Each headlamp of a model truck is a 5 mm LED that sits in a clear lens behind the bumper's wall. Something must press LED and lens forward and keep them there.

From the lamp's axis:

- The LED's back is a flat flange, 5.8 mm in diameter. Its two legs leave it in a row 3 mm long and 0.5 mm thick, with leads already soldered on.
- The bumper has a boss 10 mm to the side, 5 mm in diameter, with a hole for an M2 thread-forming screw. Its end is level with the back of the flange.
- The row of legs points toward the boss.

The truck shakes and gets wet, and the part mustn't short the legs. An owner must be able to change a lamp without unsoldering it. 10,000 a year.

The legs carry current, so the part has to insulate, and the leads are already on, so it can't be threaded over them. That leads to a flat plastic fork.

A slot 1.8 mm wide, open at the end away from the boss, slides sideways past the legs. The fork's round end is 7.6 mm across, so a prong bears on the flange on either side of the slot.

Flange and boss are level, so the part is a strip 1.5 mm thick with no step. One M2 screw through a 2.2 mm hole draws it down on both. A plain strip would only touch the LED, though: flat on two level faces, it has no squeeze left to press the LED against its lens. So each prong has a pad 0.2 mm high and 1.6 mm across where it bears on the flange. The screw bends the strip by that much, and its spring presses with roughly 10 N. The strip narrows to 5 mm at the boss.

It is moulded flat in PA6-GF30, which is stiff enough to hold the lamp 10 mm from the screw. Because flange and boss share one plane, a boss that comes out slightly long would leave the lamp loose under a plain strip; with the pads, one that is 0.2 mm too long still would. That height has to be watched in the bumper's mould.

The part in OpenSCAD (millimetres):

```openscad
// Lamp retainer. From the lamp's axis; its fork straddles the lamp's legs, and holds lamp and lens against the bumper.

$fn = 96;
eps = 0.01;

SMALL_CLEAR = 2.2;
RETAINER_L = 10;
RETAINER_T = 1.5;
RETAINER_SQUEEZE = 0.2;  // how far the screw bends the strip

// Two discs and what lies between their tangents.
module strap(a, d_a, b, d_b) {
    hull() {
        translate(a) circle(d = d_a);
        translate(b) circle(d = d_b);
    }
}

module retainer() {
    linear_extrude(RETAINER_T)
        difference() {
            strap([0, 0], 7.6, [RETAINER_L, 0], 5);
            translate([-5, -0.9]) square([6.8, 1.8]);
            translate([RETAINER_L, 0]) circle(d = SMALL_CLEAR);
        }

    // pads that press on the lamp's flange
    for (y = [-1.9, 1.9])
        translate([0, y, -RETAINER_SQUEEZE])
            cylinder(d = 1.6, h = RETAINER_SQUEEZE + eps);
}

retainer();
```
